A link between the first and second stages of a tiny planetary reducer. It collects the motion of three planets and drives the next three. z = 0 is the first planets' upper face.

- First planets: acetal, bores 1.5 mm with a funnel at the top, 2.7 mm wide and 0.3 mm deep; the planets are 1.2 mm wide, reaching down from z = 0, on a radius of 3.15 mm. The housing floor is at -1.25.
- Second planets: acetal, 12 teeth, module 0.3, pressure angle 25°, from z = 0.9 to 2.1, also on a radius of 3.15 mm.
- The next moving plate begins at z = 2.15, with a hollow 2.2 mm wide and 0.3 mm deep in the middle of its underside.
- The motor's pinion ends at z = -0.1 on the axis, with a small gate stub on its end.
- The housing's teeth leave a free circle of 9.45 mm.
- Torque 3.3 mN m at stall; speed up to 3,500 rpm; greased.
- It is stacked by hand, with no room for separate fasteners.
- 40,000 a year.

With 0.9 mm between the two sets of planets, there is no room to join a gear to a plate. Plate, pins and gear are therefore one moulding, in nylon, which runs well against the acetal planets.

The plate is 0.8 mm thick, with 0.05 mm free on each side. Its 9.2 mm diameter clears the housing's teeth by 0.125 mm all round.

Three pins of 1.45 mm stand 1.15 mm below it, with a small cone at each root. They carry only 3.3 / 3 / 3.15 = 0.35 N each.

On the other face is the sun. A centre distance of 3.15 mm at module 0.3 makes 21 teeth for the pair, so the sun has 9. Each loaded tooth takes 3.3 / 3 / 1.35 = 0.8 N, about 11 MPa over 1.2 mm. Its upper end is chamfered to enter the mesh, and the moulding gate sits on that end.

A hollow 2.2 mm wide and 0.3 mm deep under the plate's middle keeps it off the pinion's stub.

CAD program (CadQuery, mm):

```python
"""Carrier. z = 0 is the plate's underside, 0.05 above the first planets' upper face."""

import math
import cadquery as cq

FLOAT = 0.1  # by which the hollow's radius narrows toward its floor
MODULE, PRESSURE, BACKLASH = 0.3, 25, 0.05  # reducer teeth
SUN_TEETH, PLANET_TEETH = 9, 12
ADDENDUM = 0.9
DEDENDUM = 1.15
TOOTH_LEAD, TOOTH_LEAD_H = 0.3, 0.15  # chamfer of the teeth that slide into mesh
GEAR_WS = (1.2, 1.2, 2.4)  # face width of each stage from the motor on; at stall the last sun's teeth bear 17 MPa, its planets' pins 20
PLANETS = 3
ORBIT = MODULE * (SUN_TEETH + PLANET_TEETH) / 2
CARRIER_D, CARRIER_T, GEAR_FLOAT = 9.2, 0.8, 0.05
PLANET_BORE, PLANET_PLAY, PLANET_PIN_EDGE = 1.5, 0.05, 0.15  # the pin holds a planet closer than its backlash does; gear moulds hold 0.02
PIP_ROOM_D = 2.2
PIP_ROOM_H = 0.3


def polar(radius, angle):
    return radius * math.cos(angle), radius * math.sin(angle)


def toothed(teeth, flank, root):
    """A wheel's outline from one flank, given as (radius, half angle of the tooth) from its foot to its tip; each root is one arc."""
    step, (foot, wide), (tip, narrow) = 2 * math.pi / teeth, flank[0], flank[-1]
    outline = cq.Workplane("XY").moveTo(*polar(foot, -wide))
    for at in (i * step for i in range(teeth)):
        outline = (
            outline
            .spline([polar(r, at - half) for r, half in flank[1:]], includeCurrent=True)
            .threePointArc(polar(tip, at), polar(tip, at + narrow))
            .spline([polar(r, at + half) for r, half in flank[-2::-1]], includeCurrent=True)
            .threePointArc(polar(root, at + step / 2), polar(foot, at + step - wide))
        )
    return outline.close()


def spur(teeth, addendum=ADDENDUM, dedendum=DEDENDUM, thinner=BACKLASH / 2):
    """Involute teeth of the reducer, one of them on +x."""
    pitch = MODULE * teeth / 2
    base, tip, root = pitch * math.cos(math.radians(PRESSURE)), pitch + addendum * MODULE, pitch - dedendum * MODULE
    involute = lambda r: math.sqrt((r / base) ** 2 - 1) - math.acos(base / r)
    half = (math.pi * MODULE / 2 - thinner) / (2 * pitch) + involute(pitch)
    foot = max(base, root)
    return toothed(teeth, [(r, half - involute(r)) for r in (foot + (tip - foot) * i / 4 for i in range(5))], root)


def spur_gear(teeth, wide):
    """Stands on z = 0; the teeth are chamfered at the top."""
    tip, over = MODULE * (teeth / 2 + ADDENDUM), 2
    inner, outer, high = tip - TOOTH_LEAD, tip + (over - 1) * TOOTH_LEAD, over * TOOTH_LEAD_H
    lead = (
        cq.Workplane("XZ")
        .polyline([(inner, wide), (outer, wide - high), (outer, wide)])
        .close()
        .revolve(360, (0, 0), (0, 1))
    )
    return spur(teeth).extrude(wide).cut(lead)


def pin_plate(d, thick, stage):
    """A plate on z = 0 with the three pins of that stage below it, and room in its middle for the gate of the sun that runs there."""
    r, length, edge = (PLANET_BORE - PLANET_PLAY) / 2, GEAR_WS[stage] - GEAR_FLOAT, PLANET_PIN_EDGE
    pin = (
        cq.Workplane("XZ")
        .polyline([(0, 0), (0, -length), (r - edge, -length), (r, edge - length), (r, -edge), (r + edge, 0)])
        .close()
        .revolve(360, (0, 0), (0, 1))
        .val()
    )
    pins = cq.Workplane("XY").polarArray(ORBIT, 0, 360, PLANETS).eachpoint(lambda loc: pin.moved(loc))
    room = cq.Solid.makeCone(PIP_ROOM_D / 2, PIP_ROOM_D / 2 - FLOAT, PIP_ROOM_H)
    return cq.Workplane("XY").circle(d / 2).extrude(thick).union(pins).cut(cq.Workplane(obj=room))


stage = 0

disc, sun = pin_plate(CARRIER_D, CARRIER_T, stage), spur_gear(SUN_TEETH, GEAR_FLOAT + GEAR_WS[stage + 1])

result = disc.union(sun.translate((0, 0, CARRIER_T)))
```
